- Rear end of a plug-in fan module: holds its circuit board and guides it into the bay's socket. 60,000 a year; 60 °C; V-0.
- Datum: centre of the fan's 40 mm square inlet face; x right, z up, seen from the outlet; y rearward.
- Three M3 screws at (±16, 16) and (-16, -16): 5.6 mm heads land at y = 2 with 250 N.
- Fan: 1.75 mm holes, 2.2 mm deep, at (11.5, 17.4) and (-17.4, -11.5).
- Board: 1.6 mm thick, 35.6 mm wide, y = 9 to 27, then a card-edge tongue 14 mm wide to y = 34; top at z = -9.6. Locating holes 1.75 mm at x = ±15, y = 17; screw holes 2.4 mm at y = 22. A connector 15.75 mm wide and 2 mm high stands on top. The socket pushes with 30 N.
- Bay: 40.5 mm square inside; roof fence at y = 6, 3 mm deep with a 7.5 mm central gap; floor rib 6 mm wide from y = 10.
- Eight 0.8 mm leads cross from the right edge at z = -11.3. A tape 0.15 mm thick covers them round the lower right corner, from x = 2 underneath to z = 2.5 at the side, and ends at y = 2.5.

Air enters through this piece, so it is a 4 mm frame round a 37 mm opening with flattened sides, and the board hangs under a shelf. PC-ABS V0 suits the screws, pegs and thin gussets.

The socket's 30 N goes into two 1.6 mm pegs: 30 / (2 x 2.0) = 7.5 MPa in shear. Bending is harder on them: 15 N at half the board's thickness is 15 x 0.8 / 0.40 = 30 MPa, against a yield of some 40 MPa at 60 °C. Two screws form their own threads in 1.6 mm pilot holes and only hold the board up. Rails 4.8 mm deep give them length, and the connector stands in the opening between the rails.

The heads sit in pockets that leave 2 mm of plastic. Under each, 250 N on 15 mm² is 17 MPa.

A key tab, 6.8 mm wide where the fence stands, passes its gap, and a fork with a 7 mm slot straddles the rib. Upside down, the 22 mm wide fork hits the fence, and the module stops.

A groove 2.2 mm deep lets the leads cross beside the fan. The mould opens along the axis, and one slide from below forms the board's seat. The rails are 34.4 mm wide over their outer faces, so that the ridge of steel between them and the gussets, 2.5 mm high, is 1 mm thick. Rails as wide as the board would leave it only 0.4 mm, too thin to last. Outside each pilot hole 1.2 mm of plastic remains.

The model, in CadQuery:

```python
"""Carrier."""

import cadquery as cq

DRAFT = 0.6
FAN = 40
FAN_R = 4
FAN_LENGTH = 56
TIE = 16
TIE_HOLE = 3.5
TIES = [(-TIE, TIE), (TIE, TIE), (-TIE, -TIE)]
FREE_CORNER = (TIE, -TIE)
PEGS = [(11.5, 17.4), (-17.4, -11.5)]
PEG_D = 1.6
PEG_L = 1.8
NOTCH_Z, NOTCH_H = -11.3, 4
TAPE_Y = (23.5, 58.5)
TAPE_TOP = 2.5
TAPE_UNDER = 2
TAPE_SUNK, TAPE_MARGIN = 0.2, 0.3  # it lies in a recess, clear of the bay
CARRIER_T, CARRIER_BORE, GUSSET_X = 4, 37, 18.2
TIE_SEAT, LEAD_GROOVE = 2, 2.2  # the tie screws' heads are sunk, and the leads cross in a groove
KEY_L, KEY_W, KEY_T = 7.5, 6.4, 2.4
SHELF_Z, SHELF_END, SHELF_T, RAIL_T = -9.6, 27, 2, 4.8
GUSSET = [(CARRIER_T, 12), (15, -1.5), (16, SHELF_Z + SHELF_T + 0.2), (SHELF_END, SHELF_Z + SHELF_T), (SHELF_END, SHELF_Z + 0.3), (20, SHELF_Z + 0.2), (CARRIER_T + 4, -13.5), (CARRIER_T, -13.8)]  # y, z
RAIL_X, CROSSBAR = (12.4, 16.95), 2.5  # the rails stand 1 mm off the gussets, for the mould's steel between them
FORK_W, FORK_L, FORK_T, FORK_SLOT = 22, 15, 3.2, 7
BOARD_Y = 9
BOARD_T = 1.6
BOARD_SCREWS = [(-15, 13), (15, 13)]
BOARD_PILOT = 1.6
BOARD_PEGS = [(-15, 8), (15, 8)]  # they place the card edge, and take the socket's force


def across(y):
    """The plane across the air at y, with x and z as its axes; it faces the fan."""
    return cq.Workplane("XZ", origin=(0, y, 0))


def fan_outline(sunk=0):
    """The fan's rounded square, sunk under its faces."""
    return cq.Sketch().rect(FAN - 2 * sunk, FAN - 2 * sunk).vertices().fillet(FAN_R - sunk)


def taped_corner(depth, thickness, margin, y0, y1):
    """A skin round the corner that carries the leads, from a depth under the fan's faces."""
    corner = (
        across(y0)
        .moveTo(TAPE_UNDER - margin + FAN / 2, TAPE_TOP + margin - FAN / 2)
        .rect(FAN, FAN)
        .extrude(y0 - y1)
    )
    return (
        across(y0).placeSketch(fan_outline(depth - thickness)).extrude(y0 - y1)
        .cut(across(y0).placeSketch(fan_outline(depth)).extrude(y0 - y1))
        .intersect(corner)
    )


def tape_recess(length):
    return taped_corner(TAPE_SUNK, 3, TAPE_MARGIN, 0, length + TAPE_MARGIN)


def carrier_opening():
    """The inlet, and the bay for the header between the rails."""
    inlet = across(0).circle(CARRIER_BORE / 2).extrude(-CARRIER_T, taper=1).intersect(
        across(0)
        .moveTo(0, (FORK_T - KEY_T) / 2)
        .rect(2 * GUSSET_X - 0.2, FAN - KEY_T - FORK_T)
        .extrude(-CARRIER_T, taper=1)
    )
    side = [(15.2, CARRIER_T - 1), (RAIL_X[0], 15), (RAIL_X[0] - 0.2, SHELF_END - CROSSBAR)]
    bay = (
        cq.Workplane("XY", origin=(0, 0, SHELF_Z - 0.2))
        .polyline(side + [(-x, y) for x, y in side[::-1]])
        .close()
        .extrude(RAIL_T + 1)
    )
    return inlet.union(bay)


gusset = cq.Workplane("YZ").polyline(GUSSET).close().extrude(FAN / 2).intersect(
    across(0)
    .moveTo((GUSSET_X + FAN / 2) / 2, 0)
    .rect(FAN / 2 - GUSSET_X, FAN)
    .extrude(-SHELF_END, taper=DRAFT)
)

carrier = (
    across(0)
    .placeSketch(fan_outline())
    .extrude(-CARRIER_T, taper=DRAFT)
    .union(gusset)
    .union(gusset.mirror("YZ"))
)

shelf = (
    cq.Workplane("YZ")
    .polyline([
        (CARRIER_T, SHELF_Z + 0.05),
        (SHELF_END, SHELF_Z + 0.35),
        (SHELF_END, SHELF_Z + SHELF_T - 0.05),
        (CARRIER_T, SHELF_Z + SHELF_T + 0.25),
    ])
    .close()
    .extrude(GUSSET_X + 0.5, both=True)
)
carrier = carrier.union(shelf)

# rails and crossbar, flat underneath for the board
rails = (
    across(CARRIER_T)
    .moveTo(0, SHELF_Z)
    .rect(2 * RAIL_X[1] + 0.5, 2 * RAIL_T)
    .extrude(CARRIER_T - SHELF_END, taper=DRAFT)
    .intersect(cq.Workplane("XY", origin=(0, 0, SHELF_Z)).rect(2 * FAN, 2 * FAN).extrude(FAN))
)
carrier = carrier.union(rails)

for z, thick, outline in (
    (FAN / 2 - KEY_T, KEY_T, [(KEY_W / 2 + 1.2, 0), (KEY_W / 2 + 0.2, 1.5), (KEY_W / 2, KEY_L - 0.8), (KEY_W / 2 - 0.8, KEY_L), (0, KEY_L)]),  # key tab
    (-FAN / 2, FORK_T, [(FORK_W / 2, 0), (FORK_W / 2 - 1, FORK_L - 2), (FORK_W / 2 - 2.5, FORK_L), (FORK_SLOT / 2 + 2, FORK_L),
                        (FORK_SLOT / 2 + 0.2, FORK_L - 3), (FORK_SLOT / 2, 6), (FORK_SLOT / 2 - 2, 4), (0, 4)]),  # guide fork
):
    tab = (
        cq.Workplane("XY", origin=(0, CARRIER_T, z))
        .polyline(outline + [(-x, y) for x, y in outline[-2::-1]])
        .close()
        .extrude(thick)
        .intersect(
            across(0)
            .moveTo(0, z + thick / 2)
            .rect(FAN, thick)
            .extrude(-SHELF_END, taper=DRAFT)
        )
    )
    carrier = carrier.union(tab)

carrier = (
    carrier
    .cut(carrier_opening())
    .cut(tape_recess(TAPE_Y[1] - FAN_LENGTH))
    .cut(across(0).moveTo(FAN / 2, NOTCH_Z).rect(16, NOTCH_H).extrude(-LEAD_GROOVE))
)

# tie screws, and the free corner
ties = across(0).pushPoints(TIES + [FREE_CORNER]).circle(TIE_HOLE / 2).extrude(-CARRIER_T)
seats = across(TIE_SEAT).pushPoints(TIES).circle(3).extrude(TIE_SEAT - CARRIER_T)
carrier = carrier.cut(ties).cut(seats)

pilots = (
    cq.Workplane("XY", origin=(0, BOARD_Y, SHELF_Z + RAIL_T))
    .pushPoints(BOARD_SCREWS)
    .circle(BOARD_PILOT / 2)
    .extrude(-RAIL_T)
)
board_pegs = (
    cq.Workplane("XY", origin=(0, BOARD_Y, SHELF_Z + 1))
    .pushPoints(BOARD_PEGS)
    .circle(PEG_D / 2)
    .extrude(-(1 + BOARD_T))
)
pegs = across(0).pushPoints(PEGS).circle(PEG_D / 2).extrude(PEG_L)
carrier = carrier.cut(pilots).union(board_pegs).union(pegs)

result = carrier
```
